This piece takes 6 A from a wire clamp to a relay contact and to a comb jumper. Positions are behind the terminal's front face, in from its end face, and up from the tray's floor.

- Clamp: the screw's axis is 5.2 in and 2.3 up. Its tip bears on your piece at 8.7 behind with 1,000 N, and a cage 3.0 wide inside squeezes the wire against it at 9.5 behind.
- A housing ledge at 9.6 behind, 7.5 to 9.9 in and up to 1.1 high, can take the screwdriver's push.
- Relay contact: a flat 1.6 wide at 18.0 in, from 8.6 to 10.8 behind, its top 0.3 up.
- Jumper: a blade 0.8 thick, standing across the tray, enters at 20.4 behind and 9.0 in. It runs inward, leaning 20° to the rear.
- A rib bounds the route at 20.1 in.

We need 500,000 a year.

All three connections can come from one strip, so this is a tinned brass stamping 0.8 mm thick. The flat part lies 0.3 mm above the floor, directly on the contact, and is soldered to it. A single bend raises the tongue between screw and wire.

The tongue is 2.4 mm wide, to pass inside the cage, and two grooves 0.2 mm deep bite the wire. A wing beside it reaches down to the floor and leans on the ledge when a screwdriver pushes.

The run is 2.8 mm wide and narrows to a 1.8 mm finger over the contact. That is the smallest section on the way to the relay: 6 / 1.44 = 4.2 A/mm². The other branch turns to meet the blade and ends in a fork. Its tines stand 0.67 mm apart, so the 0.8 mm blade spreads them and is gripped without another spring.

The model, in OpenSCAD:

```openscad
// Conductor 14. X runs to the front, Y inward and Z up:
// the terminal's front face is at X = 51.5, its end face at Y = 18.9 and the tray's floor at Z = 0.8.

$fn = 96;
eps = 0.001;

WIDTH = 6.2;
SKIN = 0.8;
MID = WIDTH / 2;
PLAY = 0.1;
FRONT = 51.5;
STEP_Y = 9.45;
T14 = [FRONT, 2 * STEP_Y];
NOTCH_FLOOR = [20.45, 9];
SLANT = 20;
THROAT = 9.5;
STRIP_T = 0.8;
STRIP_R = 0.7;
TONGUE_WIDE = 2.4;
TONGUE_TIP = 2.1;
WIRE_STOP = 9.9;
TONGUE_Z = [MID - TONGUE_WIDE / 2, MID + TONGUE_WIDE / 2];
SERRATIONS = [4.8, 6.5];
SERRATION = [0.4, 1.3, 0.2];  // wide, long, deep
BAY_Y = 49;
RELAY_LONG = 28;
PIN_GAP = 1.9;
PIN = BAY_Y - RELAY_LONG / 2 + PIN_GAP;
LEAF_X = 40.7;
LEAF_T = 0.3;
CHANNEL = 3.5;
BUS_WIDE = 2.8;
BUS_R = 1.9;
BLANK_R = 0.4;
FINGER_WIDE = 1.8;
BUS_Z = SKIN + LEAF_T;
BUS_IN = 12.2;
TRUNK = 13.5;
WING = [7.9, WIRE_STOP];
FLANGE_TOP = 4.8;
FLANGE = [BUS_IN - BUS_WIDE / 2, BUS_IN + BUS_WIDE / 2];
FLANGE_Z = BUS_Z + STRIP_T + STRIP_R;
COMB_WAY = [-sin(SLANT), cos(SLANT)];
COMB_SIDE = [cos(SLANT), sin(SLANT)];
FORK_TIP = 1.5;
FORK_HALF = [[1.2, 1, 0], [2.2, 0.27, 0.6], [3.2, 0.6, 1], [7.6, 0.6, 0.55]];

x = T14[0];
y = T14[1];
comb = [x - NOTCH_FLOOR[0], y + NOTCH_FLOOR[1]];

function unit(v) = v / norm(v);

// The points of a corner p between its neighbours a and b, rounded with radius r
function rounded(a, p, b, r) =
    let (u = unit(a - p), v = unit(b - p),
         half = acos(u * v) / 2,
         centre = p + unit(u + v) * r / sin(half),
         start = p + u * r / tan(half) - centre,
         from = atan2(start[1], start[0]),
         sweep = (u[0] * v[1] - u[1] * v[0] < 0 ? 1 : -1) * (180 - 2 * half),
         steps = ceil($fn * abs(sweep) / 360))
    [for (i = [0:steps]) centre + r * [cos(from + sweep * i / steps), sin(from + sweep * i / steps)]];

function flat(p) = [p[0], p[1]];

// A closed outline of [x, y, radius] with its corners rounded.
module figure(points) {
    n = len(points);
    polygon([for (i = [0:n - 1])
        each points[i][2] > 0
            ? rounded(flat(points[(i + n - 1) % n]), flat(points[i]), flat(points[(i + 1) % n]), points[i][2])
            : [flat(points[i])]]);
}

// The flat part of the conductor: its runs, the comb's fork and the finger that carries a relay contact.
module bus() {
    h = BUS_WIDE / 2;
    start = x - THROAT - STRIP_R;
    trunk = x - TRUNK;
    low = y + BUS_IN;
    finger = LEAF_X + CHANNEL;
    bend = comb + COMB_WAY * (PIN - comb[1]) / COMB_WAY[1];
    tip = comb + COMB_WAY * FORK_TIP;
    mitre = [tan((90 + SLANT) / 2), -1] * h;
    r = BLANK_R / 2;
    difference() {
        figure([
            [start, low - h, 0],
            [trunk - h, low - h, BUS_R + h],
            [trunk - h, PIN - h, r],
            concat(bend + mitre, BUS_R - h),
            concat(tip + COMB_SIDE * h, r),
            concat(tip - COMB_SIDE * h, r),
            concat(bend - mitre, BUS_R + h),
            [trunk + h, PIN + h, r],
            [trunk + h, PIN + FINGER_WIDE / 2, r],
            [finger, PIN + FINGER_WIDE / 2, r],
            [finger, PIN - FINGER_WIDE / 2, r],
            [trunk + h, PIN - FINGER_WIDE / 2, r],
            [trunk + h, low + h, BUS_R - h],
            [start, low + h, 0]
        ]);
        translate(comb)
            rotate(90 + SLANT)
                figure(concat(FORK_HALF, [for (i = [len(FORK_HALF) - 1:-1:0])
                    [FORK_HALF[i][0], -FORK_HALF[i][1], FORK_HALF[i][2]]]));
    }
}

// The upright part of the conductor as (in from the terminal's end face, Z): tongue, wing and flange.
module tongue() {
    low = TONGUE_Z[0];
    high = TONGUE_Z[1];
    difference() {
        figure([
            [TONGUE_TIP, high, BLANK_R],
            [TONGUE_TIP, low, BLANK_R],
            [WING[0], low, BLANK_R],
            [WING[0], SKIN, BLANK_R],
            [WING[1], SKIN, BLANK_R],
            [WING[1], FLANGE_Z + PLAY, BLANK_R],
            [FLANGE[0], FLANGE_Z + PLAY, BLANK_R],
            [FLANGE[0], FLANGE_Z - BLANK_R, 0],
            [FLANGE[1], FLANGE_Z - BLANK_R, 0],
            [FLANGE[1], FLANGE_TOP, BLANK_R],
            [WING[0], FLANGE_TOP, BLANK_R],
            [WING[0] - 0.4, high, 0]
        ]);
        translate([FLANGE[0] + eps, BUS_Z])
            square([BUS_WIDE, FLANGE_Z - BUS_Z]);
    }
}

// The strip's bend from the flat part up into the flange, as (X, Z).
module bend() {
    back = x - THROAT - STRIP_R - PLAY;
    upright = x - THROAT;
    figure([
        [back, BUS_Z, 0],
        [upright + STRIP_T, BUS_Z, STRIP_R + STRIP_T],
        [upright + STRIP_T, FLANGE_Z + PLAY, 0],
        [upright, FLANGE_Z + PLAY, 0],
        [upright, BUS_Z + STRIP_T, STRIP_R],
        [back, BUS_Z + STRIP_T, 0]
    ]);
}

difference() {
    union() {
        translate([x - THROAT, y, 0])
            rotate([90, 0, 90])
                linear_extrude(STRIP_T)
                    tongue();
        translate([0, y + FLANGE[1], 0])
            rotate([90, 0, 0])
                linear_extrude(BUS_WIDE)
                    bend();
        translate([0, 0, BUS_Z])
            linear_extrude(STRIP_T)
                bus();
    }
    // coined grooves bite the wire
    for (along = SERRATIONS)
        translate([x - THROAT, y + along, MID])
            cube([2 * SERRATION[2], SERRATION[0], SERRATION[1]], center = true);
}
```
